This part holds the drive inside a mains citrus juicer. Positions are x, y and height in mm, from the spindle's axis and the table.
- Casing bosses, 6.3 across with pilot holes, end at (0, 33, 44.8), (33, −15, 43.1), (0, −52, 35.3) and (−40, −38, 33.7). The casing shrinks differently.
- Gear pins: 4 at (−14.7, −30.1), 5 at (9.2, −27.0). Gears seat at 35 and 38.
- Motor: face at 29.5, shaft at (−32.8, −14.0), spigot 12, M3 holes at ±(14, 10) from it. A coil reaches (−11, 1, 32).
- Output pivot, 10 across, on the axis: 74 N sideways. A washer lands at 44.3 with 130 N. A spring, 13.6 inside, seats at 31.5.
- Switch, 6.4 thick: holes at x 8.2 and 17.7, height 14. Its lever, 3.6 wide, rises to the pivot's tip, at 25.8 on the axis.
- Cord, 5 across, at (0, 50, 16.5). A clamp holds it from below, seated at 14.75, with 2.9 screws at (±7, 50).
- Liquid dripping at radius 22 must reach a drain at (36, 8, 5).
- 200,000 a year.

Live parts, warmth and lasting load call for a stiff, flame-retardant plastic: PBT with 30% glass, moulded. All gear centres lie in this one piece, so they stay true to each other.

A 2 mm plate with ribs 8 mm deep carries everything. The gear pins are pressed in 0.04 mm tight and also locate the casing. Its bosses nest in wells with 0.4 mm of play a side, so unlike shrinkage can't strain them.

On the axis a tower 13.2 mm across stands inside the spring. It bears the pivot close under its wheel, and the washer lands on its end: 130/45 = 2.9 MPa.

Round the tower runs a gutter, 5.5 mm deep and 25 mm in inside radius, which catches most of what drips at 22. It gives way to the gear on the 4 mm pin over about a quarter of the round, the gear on the 5 mm pin covers it over about another eighth, and drips there are to be tested. Its floor steps up as a roof 1 mm above the coil's corner, and a 6 mm pipe leads down to the drain. A motor screw at (−18.8, −4.0) passes through the gutter's floor in a 3.4 mm hole, right above the live motor, and would leak if left bare. So once it is driven, and before the gears go in, silicone sealant at least 1 mm thick covers its head and washer, joins the floor and walls round them and fills the gutter's end behind them, where a puddle would stand. With washer and head it takes 0.5 + 2.4 + 1 = 3.9 mm of the gutter's 5.5. It is a neutral-curing grade, which doesn't corrode the metal, and low in volatile siloxanes, whose vapour would foul the switch's contacts. Posts below take the switch, and an oblong ring forms the cord's saddle.

The model, in CadQuery:

```python
"""Carrier."""

import cadquery as cq
from math import atan2, cos, degrees, hypot, radians, sin, tan

WALL, THIN = 2, 1.5
DRAFT, PLAY = 0.6, 0.3
WEEP_D, WEEP_AT = 6, (36, 8)  # the drain of the floor and of the carrier's gutter
APEX_Z = 73.5
PITCH = 0.5
BOSS_D, BOSS_H, PILOT_D, CLEAR_D, WELL_D = 6.3, 10, 2.35, 3.2, 7  # for 2.9 thread-forming screws
STROKE = 3.5
TIP_Z = 25.8
PINION_N, WHEEL_N, OUTPUT_N = 14, 55, 43  # 47.4 : 1, or 63 rpm
FINE = 0.7
COARSE = 1
FIRST_Z, SECOND_Z = (32.5, 37, 44), (38, 43.5, 51.5)  # wheel below, pinion above
OUTPUT_Z = (47.7, 55.1)
PIVOT_D = 10
PINS, PIN_Z = [(4, 22), (5, 26)], 29.5  # ISO 2338 pins
WASHER_T = 2
SPINDLE_TURN, MESH_TEETH = 21, (-11, 12, 20)  # teeth round the output, second and first wheel to their pinions
RUNNING = 0.2
LOCATED = 0.1
LEAD_IN = 0.7
PIN_TIGHT = 0.04
MOTOR_BOSS_D = 12
MOTOR_HOLES = [(14, 10), (-14, -10)]
WAVE_D = 7
CARRIER_Z = 29.5
CARRIER_RIB = 8
TOWER_D = 13.2
TOWER_FOOT = 15.6
NEST = 1.5
NEST_PLAY = 0.8
WIDE_D = 3.6
CARRIER_SCREWS = [(0, 33), (33, -15), (0, -52), (-40, -38)]
CARRIER = [(-53, -0.5), (-53, -30, 6), (-44, -45, 6), (-16, -41, 6), (-9, -59, 6), (5, -59, 6), (46, -12, 8),
           (46, 8, 8), (26, 34, 8), (13, 57, 4), (-13, 57, 4), (-9.5, 25, 8), (-9.5, -0.5, 1)]
GUTTER_D, GUTTER_TOP, GUTTER_W, PIPE_END = 53, 37, 11, 6.5  # under the output gear's rim; its run to the downpipe
ROOF_AT = (-10.5, 0.5, 33)  # the inner corner of the ceiling over the motor's coil
SWITCH, SWITCH_AT = (19.8, 6.4, 10.2), (12.9, 0, 14)  # a subminiature microswitch, placed by the middle between its holes
SWITCH_SPAN = 9.5
SWITCH_PILOT = 1.75
LEVER = (23.3, 3.6, 0.3)
CORD_Z = 16.5
CLAMP_Y = 50
CLAMP_SPAN = 14
CLAMP_GAP = 3.5
CLAMP_W = 10


def slope(angle):
    return tan(radians(angle))


def polar(r, angle, start=(0, 0)):
    return start[0] + r * cos(radians(angle)), start[1] + r * sin(radians(angle))


def ceiling(r):
    """Height of the housing's inside."""
    return APEX_Z - PITCH * r - WALL * hypot(1, PITCH)


def seat(spot):
    """Height of the end of a screw boss that hangs from the housing."""
    return ceiling(hypot(*spot)) - BOSS_H


SECOND_WAY = SPINDLE_TURN + MESH_TEETH[0] * 360 / OUTPUT_N
FIRST_WAY = SECOND_WAY + 180 + MESH_TEETH[1] * 360 / WHEEL_N
MOTOR_WAY = FIRST_WAY - 180 + MESH_TEETH[2] * 360 / WHEEL_N
SECOND_AT = polar(COARSE * (PINION_N + OUTPUT_N) / 2, SECOND_WAY)
FIRST_AT = polar(FINE * (PINION_N + WHEEL_N) / 2, FIRST_WAY, SECOND_AT)
MOTOR_AT = polar(FINE * (PINION_N + WHEEL_N) / 2, MOTOR_WAY, FIRST_AT)
MOTOR_SCREWS = [(MOTOR_AT[0] + x, MOTOR_AT[1] + y) for x, y in MOTOR_HOLES]
CLAMP_SCREWS = [(x * CLAMP_SPAN / 2, CLAMP_Y) for x in (-1, 1)]
SWITCH_SCREWS = [SWITCH_AT[0] + x * SWITCH_SPAN / 2 for x in (-1, 1)]
SWITCH_POSTS = [(x, SWITCH[1] / 2 + BOSS_D / 2 - 1) for x in SWITCH_SCREWS]
CARRIER_TOP, CARRIER_LOW, CLAMP_Z = CARRIER_Z + WALL, CARRIER_Z - CARRIER_RIB, CORD_Z - CLAMP_GAP / 2
WEB_Z = sum(OUTPUT_Z) / 2 - WALL / 2
HUB_Z = WEB_Z - 0.6
WASHER_Z = HUB_Z - WASHER_T
TOWER_TOP = WASHER_Z - STROKE


def post(d, root, tip, at=(0, 0)):
    """A drafted round post or core pin, d across at its root."""
    height = abs(tip - root)
    way = 1 if tip > root else -1
    return cq.Solid.makeCone(d / 2, d / 2 - height * slope(DRAFT), height, cq.Vector(*at, root), cq.Vector(0, 0, way))


def mouth(d, z, way, at=(0, 0)):
    """The countersink of a hole that goes up (1) or down (-1) from z."""
    return cq.Solid.makeCone(d / 2 + LEAD_IN, d / 2 - 0.3, LEAD_IN + 0.3, cq.Vector(*at, z), cq.Vector(0, 0, way))


def rod(d, z0, z1, at=(0, 0)):
    return cq.Solid.makeCylinder(d / 2, z1 - z0, cq.Vector(*at, z0))


def bar(start, end, width, z, height, taper=0):
    """A round-ended bar between two points, extruded from z."""
    (x0, y0), (x1, y1) = start, end
    return (
        cq.Workplane("XY", origin=((x0 + x1) / 2, (y0 + y1) / 2, z))
        .slot2D(hypot(x1 - x0, y1 - y0) + width, width, degrees(atan2(y1 - y0, x1 - x0)))
        .extrude(height, taper=taper)
    )


def switch_room():
    """The flat seat of the switch, with the pilot holes for its screws."""
    pilots = (
        cq.Workplane("XZ")
        .pushPoints([(x, SWITCH_AT[2]) for x in SWITCH_SCREWS])
        .circle(SWITCH_PILOT / 2)
        .extrude(-SWITCH[1] / 2 - BOSS_D)
    )
    return (
        cq.Workplane("XY", origin=(SWITCH_AT[0], 0, CARRIER_LOW - SWITCH[2]))
        .box(SWITCH[0], SWITCH[1], 2 * SWITCH[2])
        .union(pilots)
    )


def gutter(z, height, inset=0, taper=0):
    """The gutter, which gives way to the first wheel and runs out to the downpipe, or its floor inside a kerb of inset."""
    run = bar((0, 0), WEEP_AT, GUTTER_W - 2 * inset, z, height, taper)
    wheel = (
        cq.Workplane("XY", origin=(*FIRST_AT, z))
        .circle(FINE * WHEEL_N / 2 + THIN + inset)
        .extrude(height, taper=-taper)
    )
    return (
        cq.Workplane("XY", origin=(0, 0, z))
        .circle(GUTTER_D / 2 - inset)
        .extrude(height, taper=taper)
        .union(run)
        .cut(wheel)
    )


def coil_room(wall=0):
    """The room for the motor's coil under the gutter, or that room with its roof and walls."""
    (x, y, z), side = ROOF_AT, GUTTER_D / 2 + 2 * wall
    plan = cq.Sketch().rect(side, side).vertices().fillet(0.5 + wall)
    return (
        cq.Workplane("XY", origin=(x + wall - side / 2, y - wall + side / 2, CARRIER_Z))
        .placeSketch(plan)
        .extrude(z + wall - CARRIER_Z, taper=DRAFT)
    )


side, front = CARRIER_SCREWS[1:3]
ribs = [((0, CLAMP_Y - CLAMP_W / 2), front), ((0, WALL / 2 - TOWER_FOOT / 2), side), (side, front)]

# A corner's third number is its radius
carrier = (
    cq.Workplane("XY", origin=(0, 0, CARRIER_Z))
    .polyline([corner[:2] for corner in CARRIER])
    .close()
    .extrude(WALL)
)
for x, y, *r in CARRIER:
    if r:
        corner = cq.selectors.NearestToPointSelector((x, y, CARRIER_Z + WALL / 2))
        carrier = carrier.edges(corner).fillet(r[0])

# the gutter, and a kerb along the plate's edge before the coils
kerb = cq.Workplane("XY", origin=(*CARRIER[0], CARRIER_Z)).box(
    -CARRIER[0][0], THIN, WALL, centered=False
).translate((0, -THIN, 0))
carrier = carrier.union(
    gutter(CARRIER_Z, WALL)
    .union(kerb)
    .faces(">Z")
    .wires()
    .toPending()
    .extrude(GUTTER_TOP - CARRIER_TOP, taper=DRAFT)
)

# its floor steps up as the coil's roof
gutter_floor = (
    gutter(CARRIER_TOP, GUTTER_TOP + 1 - CARRIER_TOP, THIN, -DRAFT)
    .cut(coil_room(THIN))
    .union(rod(WAVE_D + PLAY, CARRIER_TOP, GUTTER_TOP, MOTOR_SCREWS[0]))
)
carrier = carrier.cut(gutter_floor).cut(coil_room())

# the downpipe ends over the drain in the floor
carrier = carrier.union(post(WEEP_D + 2 * THIN, CARRIER_Z, PIPE_END, WEEP_AT))
carrier = carrier.cut(post(WEEP_D, CARRIER_TOP, PIPE_END, WEEP_AT))

for start, end in ribs:
    carrier = carrier.union(bar(start, end, WALL, CARRIER_Z, -CARRIER_RIB, DRAFT))

# The tower stands inside the spring: its top bears the pivot close under the wheel, and the washer lands on it
carrier = (
    carrier.union(post(TOWER_D, CARRIER_TOP, TOWER_TOP))
    .union(post(TOWER_FOOT, CARRIER_Z, CARRIER_LOW))
    .cut(post(TOWER_FOOT - 2 * WALL, CARRIER_LOW, CARRIER_Z))
    .cut(post(PIVOT_D + RUNNING, HUB_Z - STROKE, CARRIER_Z))
)

# a gap for the switch's lever
lever_gap = (
    cq.Workplane("XY", origin=(TOWER_FOOT / 2, 0, CARRIER_LOW))
    .rect(TOWER_FOOT, LEVER[1] + 1)
    .extrude(TIP_Z - CARRIER_LOW, taper=DRAFT)
)
carrier = carrier.cut(lever_gap)

for spot in CARRIER_SCREWS:  # wells in whose ends the housing's bosses nest with play
    carrier = (
        carrier.union(post(WELL_D + 2 * THIN + 0.2, CARRIER_TOP, seat(spot) + NEST, spot))
        .union(post(WELL_D + 2 * THIN + 0.2, CARRIER_Z, CARRIER_LOW, spot))
        .cut(post(WELL_D, CARRIER_LOW, seat(spot) - WALL, spot))
        .cut(rod(WIDE_D, seat(spot) - WALL, seat(spot), spot))
        .cut(post(BOSS_D + NEST_PLAY, seat(spot) + BOSS_H + 3, seat(spot), spot))
        .cut(mouth(BOSS_D + PLAY, seat(spot) + NEST, -1, spot))
    )

for spot, (d, _), top in zip((FIRST_AT, SECOND_AT), PINS, (FIRST_Z[1] - WALL, SECOND_Z[0])):
    carrier = (
        carrier.union(post(d + 3, CARRIER_TOP, top, spot))
        .union(post(d + 3, CARRIER_Z, PIN_Z - THIN, spot))
        .cut(rod(d - PIN_TIGHT, PIN_Z, top, spot))
    )

for spot in SWITCH_POSTS:
    carrier = carrier.union(post(BOSS_D, CARRIER_Z, SWITCH_AT[2] - 2.7, spot))
for spot in SWITCH_POSTS:
    carrier = carrier.cut(post(2.6, CARRIER_TOP, SWITCH_AT[2] + 3, spot))
carrier = carrier.cut(switch_room())

# the cord's saddle, a ring that the cord crosses twice
saddle_h = CLAMP_Z + CLAMP_GAP - CARRIER_Z
saddle_hole = (
    cq.Workplane("XY", origin=(0, CLAMP_Y, CARRIER_Z))
    .slot2D(CLAMP_SPAN - THIN, CLAMP_W - 2 * THIN)
    .extrude(saddle_h, taper=-DRAFT)
)
saddle = (
    cq.Workplane("XY", origin=(0, CLAMP_Y, CARRIER_Z))
    .slot2D(CLAMP_SPAN + THIN, CLAMP_W)
    .extrude(saddle_h, taper=DRAFT)
    .cut(saddle_hole)
)
carrier = carrier.union(saddle)

for spot in CLAMP_SCREWS:  # cored from both ends
    carrier = (
        carrier.union(post(BOSS_D, CARRIER_Z, CLAMP_Z, spot))
        .cut(post(PILOT_D, CLAMP_Z, CLAMP_Z + BOSS_H, spot))
        .cut(post(CLEAR_D, CARRIER_TOP, CLAMP_Z + BOSS_H, spot))
    )

carrier = carrier.cut(rod(MOTOR_BOSS_D + LOCATED, CARRIER_Z, CARRIER_TOP, MOTOR_AT))
for spot in MOTOR_SCREWS:  # the first stands in the gutter, where sealant covers its head and washer
    carrier = carrier.cut(rod(3.4, CARRIER_Z, CARRIER_TOP, spot))

result = carrier
```
